Lathe users bore these top jaws to the shape of their work, so each is used up in time. Four sit at 90° on a chuck, and 4,000 a year are needed. Heights are from the pitch line of the serration.

- Below: a slide with 1.5 mm x 60° teeth across its 35 mm width. The jaw must shift along it tooth by tooth, and fit either way round.
- A nut in the slide has a neck 13.96 mm wide that stands 3.5 mm above the pitch line and locates the jaw sideways.
- Two M12 x 30 screws, 25 mm apart, thread into that nut. Their tips must stay above the slide's slot floor, 17.5 mm below the pitch line.
- Grip: 21.5 kN a jaw, at half height.
- Uncut, the four must close on 40 mm bar without touching each other.

The user has to cut this piece on the lathe, so it is C45 left soft, milled from sawn bar in two set-ups and oiled.

Four square-ended jaws can close to about their own width. At 35 mm wide they clear each other on 40 mm bar. The block is 95 mm long and stands 37 mm above the pitch line, which leaves metal to bore away. The first screw is 46 mm from the inner end, so 36.5 mm of solid jaw lies in front of its counterbore.

The counterbores are 23 mm deep. That puts the screw tips 16 mm below the pitch line, 1.5 mm clear of the slot floor, and sinks the heads 11 mm below the top. The groove for the nut's neck is 14 mm wide and 4.5 mm deep, 1 mm clear above it. The serrations run the full length and are spaced evenly from both ends, so the jaw can be reversed.

The model, in CadQuery:

```python
"""Soft jaw."""

import math
import cadquery as cq

EDGE = 0.5  # broken edges
PITCH, TOOTH_ANGLE, TOOTH_TIP = 1.5, 60, 0.45  # 1.5 x 60 degree jaw serration
TOOTH_ROOT = PITCH / 4 / math.tan(math.radians(TOOTH_ANGLE / 2))
SLOT_W = 14
JAW_SCREWS = (46, 71)
SOFT_L = 95
SOFT_W = 35
SOFT_H = 37
SOFT_TEETH, SOFT_GROOVE = 64, 4.5
SOFT_HOLE, SOFT_CBORE, SOFT_CBORE_DEEP = 13, 19, 23
SOFT_FIRST = (SOFT_L - (SOFT_TEETH - 1) * PITCH) / 2


def tooth_gaps(first, count, width, side):
    """Cutter for a row of serration vees; side is +1 for teeth that point up, -1 for down."""
    half = (TOOTH_ROOT + TOOTH_TIP) * math.tan(math.radians(TOOTH_ANGLE / 2))
    root = (0, -side * TOOTH_ROOT)
    vees = (
        cq.Sketch()
        .push([(first + k * PITCH, 0) for k in range(count)])
        .polygon([root, (side * half, side * TOOTH_TIP), (-side * half, side * TOOTH_TIP), root])
    )
    return cq.Workplane("XZ").placeSketch(vees).extrude(width, both=True)


def soft_plan():
    """The soft jaw seen from the front, its corners broken."""
    half = [(0, SOFT_W / 2 - EDGE), (EDGE, SOFT_W / 2), (SOFT_L - EDGE, SOFT_W / 2), (SOFT_L, SOFT_W / 2 - EDGE)]
    return half + [(x, -y) for x, y in reversed(half)]


teeth = tooth_gaps(SOFT_FIRST, SOFT_TEETH, SOFT_W, -1)

# takes the T-nut's neck
groove = cq.Workplane("XY", origin=(0, 0, SOFT_GROOVE)).box(
    SOFT_L, SLOT_W, SOFT_GROOVE + TOOTH_TIP, centered=(False, True, False)
).translate((0, 0, -SOFT_GROOVE - TOOTH_TIP))

jaw = (
    cq.Workplane("XY", origin=(0, 0, -TOOTH_TIP))
    .polyline(soft_plan())
    .close()
    .extrude(SOFT_H + TOOTH_TIP)
    .faces(">Z")
    .workplane(origin=(0, 0, SOFT_H))
    .pushPoints([(x, 0) for x in JAW_SCREWS])
    .cboreHole(SOFT_HOLE, SOFT_CBORE, SOFT_CBORE_DEEP)
    .faces(">Z")
    .edges()
    .chamfer(EDGE)
    .cut(groove)
    .cut(teeth)
)

result = jaw
```
